- Lower half of an infrared receiver's case in a brick-system toy, 50,000 a year. It fills a 32 mm square. Datum: centre of the underside.
- Below: 4 × 4 studs, 4.8 × 1.7 mm, 8 mm pitch, gripped by hand force.
- Front (+y): builders may push in two snap pins at x = ±8, z = 5.6. Shank 4.7, lip 5.3 mm, 7.25 mm behind the plane y = 16. A collar, 5.9 × 0.7 mm, sinks in just behind that plane.
- Inside: a board 28.8 mm wide, y −14.5 to 7.9, underside at z = 4.6, with 2.4 mm holes at (±12, −4).
- Above: the cover meets it at z = 6.4, rising to 11 between y = 0 and 7.5. Its 1.75 mm pilot holes lie over the board's holes and end at z = 10.65.
- A 3.4 mm square slider at z = 7.2 moves 4.8 mm sideways through the front wall.
- A flat lead, 5.6 × 1.4 mm, leaves at the back on the joint line. Children will pull it.

The underside must grip studs anywhere on the grid, so it has a 1.9 mm deep room with nine 6.6 mm tubes between the studs. The case floor lies above it at 3.1 mm.

Two tapping screws, 2.2 × 6.5 mm, go up through the board into the cover. Their places coincide with studs, so each head seats at z = 3.6. A 1.8 mm head then ends 0.1 mm above the stud. The screw posts and four small ribs carry the board.

Each pin hole runs in a boss that ends 6.9 mm behind the joint plane, so the lip springs open just past it. A pin can go in at any turn, though, and with its lips upright the lower one needs 2.65 mm under the axis. A plain floor leaves 2.5, and the lip would catch by 0.05 mm instead of 0.2. So the floor has a groove behind each boss, 3 mm wide and 0.3 mm deep, from y = 8 to 9.1: the lip gets 2.8 mm, and 0.9 mm of floor remains under it. The slider's slot, 8.2 mm wide, fits between the two bosses and is open at the top, so slider and board drop in together.

At the back, half the lead lies in a notch, and a saw tooth sinks 0.5 mm into its insulation.

ABS suits the stud grip. It is injection moulded with 1.2 mm walls, and one slide forms both pin holes.

CAD program (FreeCAD, mm):

```python
"""Receiver base."""

import math

import FreeCAD as App
import Part
from FreeCAD import Vector

PITCH = 8
GAP = 0.1  # each piece ends this far inside its modules
BEAM_W, BEAM_T = 7.4, 7.8
HOLE_D, SINK_D, SINK_DEPTH = 4.9, 6.2, 0.8
STUD_D = 4.8
PLATE_H, STUD_ROOM = 3.2, 1.9
TUBE_D = 6.6
TUBE_BORE = 4.7
BRICK_HOLE = 5.6  # from the underside to the axis of each pin hole
GRIP = 0.09  # interference of a stud between a tube and two thin walls
LEAD_IN = 0.3  # chamfer at the mouth of each pin hole
WALL = 1.2
DRAFT = 0.6  # on the moulded walls
HOLE_L = 6.9  # from the pin's collar to the end of a hole that has no chamfer behind it
LIP_ROOM_W, LIP_ROOM_L, LIP_ROOM_DEPTH = 3, 1.1, 0.3  # groove in the floor, where a pin's lower lip springs open
CORE_D, CORES = 1.4, 4
RIBBON_W = CORES * CORE_D + 2 * GAP
BITE = 0.5
TOOTH_L = 0.9
BOARD_T, BOARD_DROP = 0.8, 4.2  # the board's top lies this far under the cover's studded deck
SCREW_HEAD_D = 4.2
SCREW_CLEAR = 2.4
CASE_FLOOR = STUD_ROOM + WALL
RX_W = 31.8
RX_DECK = 3 * PLATE_H
RX_SEAM = [(0, 6.4), (7.5, 11)]  # (y, z)
RX_SCREWS, RX_SEAT = [(-12, -4), (12, -4)], 3.6
RX_BOARD_Z = RX_DECK - BOARD_DROP - BOARD_T
SWITCH_H = 3.6
SWITCH_STEP = 1.6
SLIDER_W = 3.4
SLIDER_H = 3.4
SLIDER_Z = RX_DECK - BOARD_DROP + SWITCH_H / 2
SIDES = (-1, 1)


def block(x0, x1, y0, y1, z0, z1):
    """A box between the given faces."""
    corner = Vector(min(x0, x1), min(y0, y1), min(z0, z1))
    return Part.makeBox(abs(x1 - x0), abs(y1 - y0), abs(z1 - z0), corner)


def post(diameter, z0, z1, place=(0, 0)):
    """An upright cylinder between two heights."""
    return Part.makeCylinder(diameter / 2, z1 - z0, Vector(place[0], place[1], z0))


def outline(points):
    return Part.Face(Part.makePolygon(points + points[:1]))


def rectangle(length, width, z, at=(0, 0), radius=0):
    x, y = length / 2 - radius, width / 2 - radius
    corners = [Vector(at[0] + i * x, at[1] + j * y, z) for i, j in [(1, 1), (-1, 1), (-1, -1), (1, -1)]]
    if not radius:
        return Part.makePolygon(corners + corners[:1])
    arcs = [Part.makeCircle(radius, c, Vector(0, 0, 1), 90 * i, 90 * i + 90) for i, c in enumerate(corners)]
    edges = []
    for i, arc in enumerate(arcs):
        following = arcs[(i + 1) % 4]
        edges += [arc, Part.makeLine(arc.valueAt(arc.LastParameter), following.valueAt(following.FirstParameter))]
    return Part.Wire(edges)


def drafted(length, width, z, height, at=(0, 0), radius=0, draft=DRAFT):
    """A block that narrows by the draft from z to z + height."""
    inset = abs(height) * math.tan(math.radians(draft))
    start = rectangle(length, width, z, at, radius)
    end = rectangle(length - 2 * inset, width - 2 * inset, z + height, at, radius - inset if radius else 0)
    return Part.makeLoft([start, end], True, True)


def saw_tooth(place):
    """A tooth across a ribbon that lies on the place's xy plane; its steep face holds against a pull along x."""
    width = CORES * CORE_D
    profile = [(0, -GAP), (0, BITE), (0.2, BITE), (TOOTH_L, 0), (TOOTH_L, -GAP)]
    tooth = outline([Vector(x, -width / 2, z) for x, z in profile]).extrude(Vector(0, width, 0))
    return tooth.transformed(place.toMatrix())


def anti_studs(columns, rows, bore=TUBE_BORE):
    """The room under a studded piece, with the tubes that grip the studs."""
    x = ((columns - 1) * PITCH + STUD_D - GRIP) / 2
    y = ((rows - 1) * PITCH + STUD_D - GRIP) / 2
    places = [
        ((i - (columns - 2) / 2) * PITCH, (j - (rows - 2) / 2) * PITCH)
        for i in range(columns - 1)
        for j in range(rows - 1)
    ]
    room = block(-x, x, -y, y, 0, STUD_ROOM).cut([post(TUBE_D, 0, STUD_ROOM, place) for place in places])
    return [room] + [post(bore, 0, STUD_ROOM, place) for place in places]


BAR_X = PITCH / 2
RX_EYES = [Vector(side * PITCH, RX_W / 2 - BEAM_T / 2, BRICK_HOLE) for side in SIDES]
SLIDER_SLOT = SLIDER_W + 3 * SWITCH_STEP


def under_seam():
    """All that lies on the base's side of the receiver's seam."""
    (y0, low), (y1, high) = RX_SEAM
    profile = [(-RX_W, -RX_W), (RX_W, -RX_W), (RX_W, high), (y1, high), (y0, low), (-RX_W, low)]
    return outline([Vector(-RX_W, y, z) for y, z in profile]).extrude(Vector(2 * RX_W, 0, 0))


def lead_notch():
    """The screws draw base and cover shut on the ribbon, which goes over a tooth of the base and under one of the cover."""
    seam = RX_SEAM[0][1]
    return block(-RIBBON_W / 2, RIBBON_W / 2, -RX_W, WALL - RX_W / 2 + 0.5, seam - CORE_D / 2, seam + CORE_D / 2)


high, half = RX_SEAM[1][1], RX_W / 2
tube_from = half + GAP - HOLE_L

base = drafted(RX_W, RX_W, high, -high, radius=0.3)
base = base.cut(drafted(RX_W - 2 * WALL, RX_W - 2 * WALL, high, CASE_FLOOR - high))
base = base.common(under_seam())
base = base.cut(anti_studs(4, 4))

for side in SIDES:
    tube = drafted(BEAM_W - 0.3, half - 0.5 - tube_from, CASE_FLOOR - GAP, 6.1, (side * PITCH, (half - 0.5 + tube_from) / 2))
    top = CASE_FLOOR - GAP + 6.1
    tube = tube.makeChamfer(1.7, [e for e in tube.Edges if e.BoundBox.ZMin > top - 0.01 and e.BoundBox.XLength < 0.01])
    base = base.fuse(tube)
    # The groove ends flush with the boss, so that the lip catches on its end too
    base = base.cut(block(side * PITCH - LIP_ROOM_W / 2, side * PITCH + LIP_ROOM_W / 2, tube_from - LIP_ROOM_L, tube_from, CASE_FLOOR - LIP_ROOM_DEPTH, CASE_FLOOR))
    base = base.fuse(block(side * 2 * BAR_X - 0.5, side * 2 * BAR_X + 0.5, -half + 0.5, -half + 2.2, CASE_FLOOR - GAP, RX_BOARD_Z))
    base = base.fuse(block(side * 13.4, side * (half - 0.5), 5, 6.2, CASE_FLOOR - GAP, RX_BOARD_Z))

inward = Vector(0, -1, 0)
for eye in RX_EYES:
    mouth = eye + Vector(0, PITCH / 2, 0)
    seat = eye + Vector(0, BEAM_T / 2 - SINK_DEPTH, 0)
    base = base.cut(Part.makeCylinder(HOLE_D / 2, PITCH / 2 + BEAM_T / 2 - SINK_DEPTH + GAP, mouth, inward))
    base = base.cut(Part.makeCylinder(SINK_D / 2, PITCH / 2 + SINK_DEPTH - BEAM_T / 2, mouth, inward))
    base = base.cut(Part.makeCone(HOLE_D / 2 + LEAD_IN, HOLE_D / 2 - GAP, LEAD_IN + GAP, seat, inward))

for place in RX_SCREWS:
    base = base.fuse(post(SCREW_HEAD_D + 2.2, CASE_FLOOR - GAP, RX_BOARD_Z, place))
    radius, depth = (SCREW_HEAD_D + 0.4) / 2, RX_SEAT - STUD_ROOM
    base = base.cut(Part.makeCone(radius, radius - depth * math.tan(math.radians(3)), depth, Vector(place[0], place[1], STUD_ROOM)))
    base = base.cut(post(SCREW_CLEAR, RX_SEAT, RX_BOARD_Z, place))

base = base.cut(drafted(SLIDER_SLOT, 3, SLIDER_Z - SLIDER_H / 2 - GAP, high, (0, half - 0.5), draft=-DRAFT))
base = base.cut(lead_notch())
base = base.fuse(saw_tooth(App.Placement(Vector(0, 0.2 + TOOTH_L - half, RX_SEAM[0][1] - CORE_D / 2), App.Rotation(Vector(0, 0, 1), -90))))

result = base.removeSplitter()
Part.show(result)
```
